Two of these run side by side along a school-kit car, tie its front and rear together, and carry its battery and circuit board.

- Cross-shaped plugs come down through it at 0, 30 and 100 mm along its length. They are 6.82 mm across, with bars 3.9 and 2.0 mm thick.
- The plugs also pass a 7.5 mm link. Their beads sit 15 mm below the shoulder and must click behind the stack.
- The twin's centre line is 20 mm away. Midway between the two lie round battery cups, 17.4 mm across, with their axis 7.17 mm above the top faces. They must fit between the pair.
- Pupils will reuse it in their own models, with plugs at any regular spacing, turned by 45 degrees, or joined end-on.
- Load: 1 N of pull, 0.3 N of weight, and about 15 N when a plug is pushed in.
- Yearly need: 40,000.

Positions at 0, 30 and 100 mm suit a 10 mm pitch, so the beam has eleven equal holes and pupils can use any of them. The bead position leaves 7.5 mm for its thickness.

At the height of the top faces the battery cups are 9.9 mm wide, so with centres 20 mm apart each beam can be 10 mm wide.

Each hole has eight lands, 6.8 mm across, and eight lobes. The plug presses on the lands and keys in the lobes every 45 degrees. The lands are straight for 5.8 mm, and the mouths flare for easy entry. A plug at each end lets the beam join end-on into the same kind of hole.

Polypropylene suits the repeated pressing. Solid plastic between the holes would sink as it cools, so triangular pockets 3 mm deep are cored from both faces, leaving a 1.5 mm web. The mould parts through the middle of the plugs and needs no slides.

CAD program (FreeCAD, mm):

```python
"""Long beam. The origin is at its middle: the brief's 0, 30 and 100 mm are x = -50, -20 and 50, and the top face is at z = 3.75."""

import FreeCAD as App
import Part
from FreeCAD import Vector
import math

DRAFT, BORE_DRAFT, LAND = 1, 0.6, 2.9  # a land is the straight length that grips in a moulded seat
PITCH = 10
BEAM_W, BEAM_T, BEAM_EDGE = 10, 7.5, 0.4
BEAM_END, BEAM_TAPER, SHOULDER_W = 6.2, 2.4, 7.4  # last hole to shoulder, length of the taper, width there
HOLE_AF, LOBE_D, LOBE_AT, HOLE_FLARE = 6.8, 1.5, 3.2, 1.04
PLUG_AF = HOLE_AF + 0.02  # a finger's press on four of the eight lands, about 15 N a hole
BEAD_AF, BEAD_L, BEAD_W = HOLE_AF + 0.3, 1.2, 1  # clicks into the hole's far mouth, and keeps the plug in
PLUG_BAR, PLUG_CORNER = 3.9, 0.45  # the bar's corners lie 0.02 from the flanks of four lobes, which key the plug
PLUG_RIB, PLUG_L, LEAD_IN = 2, 10, 0.6
SMALL_D, SMALL_PITCH, SMALL_FIRST = 1.8, 5, 2.5  # screw holes in the plugs
CORING_DEPTH = 3
LONG_HOLES = 11

X, Y, Z = Vector(1, 0, 0), Vector(0, 1, 0), Vector(0, 0, 1)


def polygon(points):
    return Part.Face(Part.makePolygon([*points, points[0]]))


def drafted(outline, height):
    """A prism up from z = 0 whose sides lean in by DRAFT; the outline runs counter-clockwise."""
    inset = height * math.tan(math.radians(DRAFT))
    count = len(outline)
    low = [Vector(x, y, 0) for x, y in outline]
    high = []
    for i, point in enumerate(low):
        before = (point - low[i - 1]).normalize()
        after = (low[(i + 1) % count] - point).normalize()
        high.append(point + (after - before) * (inset / before.cross(after).z) + Vector(0, 0, height))
    faces = [polygon(low[::-1]), polygon(high)]
    for i in range(count):
        j = (i + 1) % count
        faces.append(polygon([low[i], low[j], high[j], high[i]]))
    return Part.makeSolid(Part.Shell(faces))


def lean(depth):
    return depth * math.tan(math.radians(BORE_DRAFT))


def through_hole(d, half):
    """Formed by two pins that meet at z = 0."""
    upper = Part.makeCone(d / 2, d / 2 + lean(half), half)
    lower = Part.makeCone(d / 2 + lean(half), d / 2, half, Vector(0, 0, -half))
    return upper.fuse(lower)


def hole_outline(z, factor):
    """The hole's section at z, scaled about the z axis."""
    flat, tilt = HOLE_AF / 2, math.radians(22.5)
    lobe_x, lobe_y = LOBE_AT * math.cos(tilt), LOBE_AT * math.sin(tilt)
    land = lobe_y - math.sqrt((LOBE_D / 2) ** 2 - (flat - lobe_x) ** 2)  # half the width of a land
    crown = LOBE_AT + LOBE_D / 2
    corners = [Vector(flat, -land, 0), Vector(flat, land, 0), Vector(crown * math.cos(tilt), crown * math.sin(tilt), 0)]
    ring = []
    for k in range(8):
        turn = App.Rotation(Z, 45 * k)
        ring += [turn.multVec(p) * factor + Vector(0, 0, z) for p in corners]
    edges = []
    for i in range(0, len(ring), 3):
        edges.append(Part.LineSegment(ring[i], ring[i + 1]).toShape())
        edges.append(Part.Arc(ring[i + 1], ring[i + 2], ring[(i + 3) % len(ring)]).toShape())
    return Part.Wire(edges)


def lobed_hole():
    """Eight lands that grip a plug, and eight lobes that take its corners; both mouths are flared."""
    mouth = BEAM_T / 2 + 0.1
    stations = [(-mouth, HOLE_FLARE), (-LAND, 1), (LAND, 1), (mouth, HOLE_FLARE)]
    return Part.makeLoft([hole_outline(z, factor) for z, factor in stations], True, True)


def cross_bar(length):
    """A cross along x, with all its corners rounded."""
    r, bar, rib = PLUG_AF / 2, PLUG_BAR / 2, PLUG_RIB / 2
    outline = [(r, -rib), (r, rib), (bar, rib), (bar, r), (-bar, r), (-bar, rib),
               (-r, rib), (-r, -rib), (-bar, -rib), (-bar, -r), (bar, -r), (bar, -rib)]
    cross = polygon([Vector(0, y, z) for y, z in outline]).extrude(Vector(length, 0, 0))
    return cross.makeFillet(PLUG_CORNER, [e for e in cross.Edges if e.BoundBox.XLength > length / 2])


def bead():
    """A low ramp each way on the edge of a plug's rib."""
    foot = PLUG_AF / 2 - 0.05
    outline = [(-BEAD_L / 2 - 0.2, foot), (BEAD_L / 2 + 0.2, foot), (0.1, BEAD_AF / 2), (-0.1, BEAD_AF / 2)]
    return polygon([Vector(x, y, -BEAD_W / 2) for x, y in outline]).extrude(Vector(0, 0, BEAD_W))


def plug(length):
    """A cross-shaped plug from x = 0 to its tip; screw holes along z and beads are placed from the tip."""
    r = PLUG_AF / 2
    side = [(0, r + LEAD_IN), (length - 2 * LEAD_IN, r + LEAD_IN), (length, r - LEAD_IN)]
    outline = [(x, -y) for x, y in side] + side[::-1]
    envelope = polygon([Vector(x, y, -PLUG_AF) for x, y in outline]).extrude(Vector(0, 0, 2 * PLUG_AF))
    part = cross_bar(length).common(envelope).common(envelope.rotated(Vector(), X, 90))
    for k in range(2):
        hole = through_hole(SMALL_D, r + 0.5)
        part = part.cut(hole.translated(Vector(length - SMALL_FIRST - k * SMALL_PITCH, 0, 0)))
    for turn in (0, 180):
        part = part.fuse(bead().rotated(Vector(), Z, turn).translated(Vector(length - SMALL_FIRST, 0, 0)))
    return part


def coring():
    return drafted([(0, 1.7), (1.8, 4), (-1.8, 4)], CORING_DEPTH)


def beam(holes, end):
    """A beam along x with lobed holes along z, coring pockets between them and a plug at each end."""
    half, side = (holes - 1) * PITCH / 2 + BEAM_END, BEAM_W / 2
    right = [(half - BEAM_TAPER, -side), (half, -SHOULDER_W / 2), (half, SHOULDER_W / 2), (half - BEAM_TAPER, side)]
    part = drafted(right + [(-x, -y) for x, y in right], BEAM_T / 2)
    top_edges = [e for e in part.Edges if e.BoundBox.ZMin > BEAM_T / 2 - 0.01 and abs(e.CenterOfMass.x) < half - 0.5]
    part = part.makeFillet(BEAM_EDGE, top_edges)

    pocket = coring()
    pockets = []
    for k in range(holes - 1):
        for axis in (X, Y):
            pockets.append(pocket.rotated(Vector(), axis, 180).translated(Vector(PITCH * (k + 1 - holes / 2), 0, BEAM_T / 2)))
    part = part.cut(pockets)
    part = part.fuse(part.mirror(Vector(), Z))

    hole = lobed_hole()
    part = part.cut([hole.translated(Vector(PITCH * (k - (holes - 1) / 2), 0, 0)) for k in range(holes)])

    end = end.translated(Vector(half - 0.2, 0, 0))
    return part.fuse([end, end.rotated(Vector(), Z, 180)])


result = beam(LONG_HOLES, plug(PLUG_L + 0.2))
Part.show(result)
```
